Each robot has two hollow wrist cheeks closed by flat aluminium covers, and each cover needs a seal against dust and splashes, so we use 400 a year. Take the wrist axis as zero, with x pointing away from the arm. The cheek's face is a long slot shape: end radius 57 mm, end centres at x = 0 and -112, rim 9 mm wide. In the belt's cheek, the pocket milled for the motor's plate cuts into the rim at the rear end, and leaves 3.8 mm of it at (-156, ±30). The cover lies 1 mm inside that edge, except for ears of 5.5 mm radius round its two end screws. M3 screws stand at (53.5, 0), (-165.5, 0), (-25, ±51) and (-87, ±51), each on a 14 mm boss. Each passes a 6 mm spacer that holds the cover 2 mm off. In one cheek a moving lead runs just inside the rim; in the other a belt runs, about 20 mm inside it at the nearest.

Nothing may hang into the belt's space, so the seal has to stay on metal. I take the cover's outline as the outer edge and make the band 8 mm wide, which ends flush with the inside of the 9 mm rim. At the two thin places in the belt's cheek it does leave the metal: up to 5.2 mm of the band hangs over the motor plate's pocket, and 2.8 mm is left to seal. The overhang is about 20 mm from the belt's pulley, so it can't be caught, but these two places need watching in the spray test too.

The screws sit so near the edge that their spacers would reach the edges of a plain band. Round each one the foam widens to an eye of 7 mm radius, the same as the boss under it, with a 6 mm hole that fits the spacer. Outside the side screws 2 mm of foam is left. At the two ends it follows the cover's ears and keeps 2.5 mm, most of it beyond the cheek's edge, so these are the spots to watch in a spray test.

Closed-cell foam 3 mm thick, squeezed to 2 mm, seals with little force on a thin cover. It is laser-cut flat, and one shape fits both cheeks.

The part in FreeCAD (millimetres):

```python
"""Fork gasket."""

import math
import FreeCAD as App
import Part
from FreeCAD import Vector

GASKET_T = 3


def corners(a, b, x=0, y=0):
    return [(x + i * a / 2, y + j * b / 2) for i, j in ((1, 1), (-1, 1), (-1, -1), (1, -1))]


CHEEK_R, CHEEK_L, CHEEK_RIM = 57, 112, 9  # end radius, distance between the end centres, wall
COVER_SPOTS = [(CHEEK_R - 3.5, 0), (-CHEEK_L - CHEEK_R + 3.5, 0), *corners(62, 2 * CHEEK_R - 12, -CHEEK_L / 2)]
COVER_D = 3  # screws of the cover
EAR_R = 5.5  # ears round the two end screws


def arc(centre, a, b):
    """The shorter arc about a centre from a to b."""
    middle = centre + ((a + b) * 0.5 - centre).normalize() * a.distanceToPoint(centre)
    return Part.Arc(a, middle, b).toShape()


def flip(p):
    return Vector(p.x, -p.y, 0)


def slot(r, corner, tip):
    """A slot whose round ends stop at a corner on each side of the tip edges."""
    top = Vector(0, r, 0)
    right = [arc(Vector(), top, corner), *tip, arc(Vector(), flip(corner), flip(top))]
    left = [e.mirror(Vector(-CHEEK_L / 2, 0, 0), Vector(1, 0, 0)) for e in reversed(right)]
    lower = Part.LineSegment(Vector(0, -r, 0), Vector(-CHEEK_L, -r, 0)).toShape()
    upper = Part.LineSegment(Vector(-CHEEK_L, r, 0), top).toShape()
    wire = Part.Wire([*right, lower, *left, upper])
    return Part.Face(wire).extrude(Vector(0, 0, GASKET_T))


def discs(r):
    """A disc at each screw, with its seam towards the nearer end of the fork."""
    pieces = []
    for x, y in COVER_SPOTS:
        piece = Part.makeCylinder(r, GASKET_T, Vector(x, y, 0))
        if x < -CHEEK_L / 2:
            piece.rotate(Vector(x, y, 0), Vector(0, 0, 1), 180)
        pieces.append(piece)
    return pieces


radius = CHEEK_R - 1
width = CHEEK_RIM - 1

# where an ear meets the round end
ear = Vector(COVER_SPOTS[0][0], 0, 0)
x = (radius**2 - EAR_R**2 + ear.x**2) / (2 * ear.x)
corner = Vector(x, math.sqrt(radius**2 - x**2), 0)
edge = slot(radius, corner, [arc(ear, corner, flip(corner))])

# the window keeps its distance from the ear's corners, so it comes to a slight point there
inner = corner * ((radius - width) / radius)
point = Vector(corner.x - math.sqrt(width**2 - corner.y**2), 0, 0)
window = slot(radius - width, inner, [arc(corner, inner, point), arc(flip(corner), point, flip(inner))])

window = window.cut(discs(COVER_D + 4))
result = edge.cut(window).cut(discs(COVER_D))
Part.show(result)
```
